This is the straight member between the shoulder and elbow of a robot arm. It runs between two end pieces whose shoulders are 432.6 mm apart and 108 mm in diameter; it should finish flush with them.

Each end piece has a sleeve that reaches 25 mm inside and is bonded there. The sleeve centres on two lands of Ø102.52, and the glue lies between them. Two 4 mm spring pins go in radially at each end, 10 mm from the shoulder, at 60° and 300°, the same at both ends.

The payload of 10 kg hangs 1,196 mm from the shoulder end, and this member may add no more than 0.6 mm to its droop. An emergency stop bends it with 700 Nm. Wires run through the middle. It is handled, and wiped clean of flour. We build 2,000 arms a year.

Droop decides the section. A drawn 6061-T6 tube of Ø108 x 3 has a second moment of 1.36 million mm⁴, and lets the payload sink 0.44 mm, against 0.6 allowed.

Drawn tube isn't round enough for a sleeve that needs 0.04 mm a side. I therefore bore each end to Ø102.6 over 26 mm, 1 mm more than the sleeve, so that the sleeve can't bottom before the shoulder meets. That leaves 2.7 mm of wall. In the emergency stop it sees 700,000 / 22,900 = 31 MPa, or some 92 MPa beside a pin hole, well under the alloy's yield of about 275.

The tube is sawn and faced to 432.6 mm, bored, and drilled 4 mm for the pins. Small 0.3 mm chamfers lead the sleeves in and take the edge off outside. Anodising gives a surface that wipes clean.

The part in CadQuery (millimetres):

```python
"""Upper arm tube."""

import cadquery as cq

UPPER_ARM = 612
UPPER_TUBE_R, UPPER_TUBE_WALL = 54, 3
SLEEVE_LENGTH = 25
LAP_SKIM = 0.3
LAP_PIN = (4, 5)
LAP_PIN_IN = 10
UPPER_PINS = (60, 300)
HEX_HEAD = {3: (5.5, 2), 4: (7, 2.8), 6: (10, 4), 8: (13, 5.3)}  # ISO 4017: over flats, high
WASHER = {3: (3.2, 7, 0.5), 4: (4.3, 9, 0.8), 6: (6.4, 12, 1.6), 8: (8.4, 16, 1.6)}  # ISO 7089: bore, across, thick
END_BEAD_T = 0.9


class JointSize:
    """The sizes of one joint module, and the levels that follow from them."""

    def __init__(self, port_x, bolt, flange_t, collar_r, collar_t):
        self.port_x = port_x
        self.collar_r = collar_r
        self.collar_t = collar_t
        self.collar_z = flange_t + WASHER[bolt][2] + HEX_HEAD[bolt][1] + 0.1 + END_BEAD_T


LARGE = JointSize(port_x=86.7, bolt=6, flange_t=4, collar_r=69, collar_t=2.5)
MEDIUM = JointSize(port_x=66, bolt=4, flange_t=3, collar_r=54, collar_t=2)


def tube_start(s, tube_r):
    """From the port face to the end of the tube: a wide collar has a fillet."""
    return s.collar_z + s.collar_t + (4 if s.collar_r - tube_r > 5 else 0)


UPPER_TUBE = UPPER_ARM - sum(s.port_x + tube_start(s, UPPER_TUBE_R) for s in (LARGE, MEDIUM))
r = UPPER_TUBE_R
wall = UPPER_TUBE_WALL
length = UPPER_TUBE
pins = UPPER_PINS

inner, bore, lap = r - wall, r - wall + LAP_SKIM, SLEEVE_LENGTH + 1
tube = (
    cq.Workplane("XY")
    .circle(r)
    .circle(inner)
    .extrude(length)
    .cut(cq.Workplane("XY").circle(bore).extrude(lap))
    .cut(cq.Workplane("XY").workplane(offset=length - lap).circle(bore).extrude(lap))
    .faces("<Z or >Z")
    .edges()
    .chamfer(0.3)
)

lap_pins = (
    cq.Workplane("YZ", origin=(r - 2 * wall, 0, 0))
    .pushPoints([(0, LAP_PIN_IN), (0, length - LAP_PIN_IN)])
    .circle(LAP_PIN[0] / 2)
    .extrude(4 * wall)
)
for angle in pins:
    tube = tube.cut(lap_pins.rotate((0, 0, 0), (0, 0, 1), angle))

result = tube
```
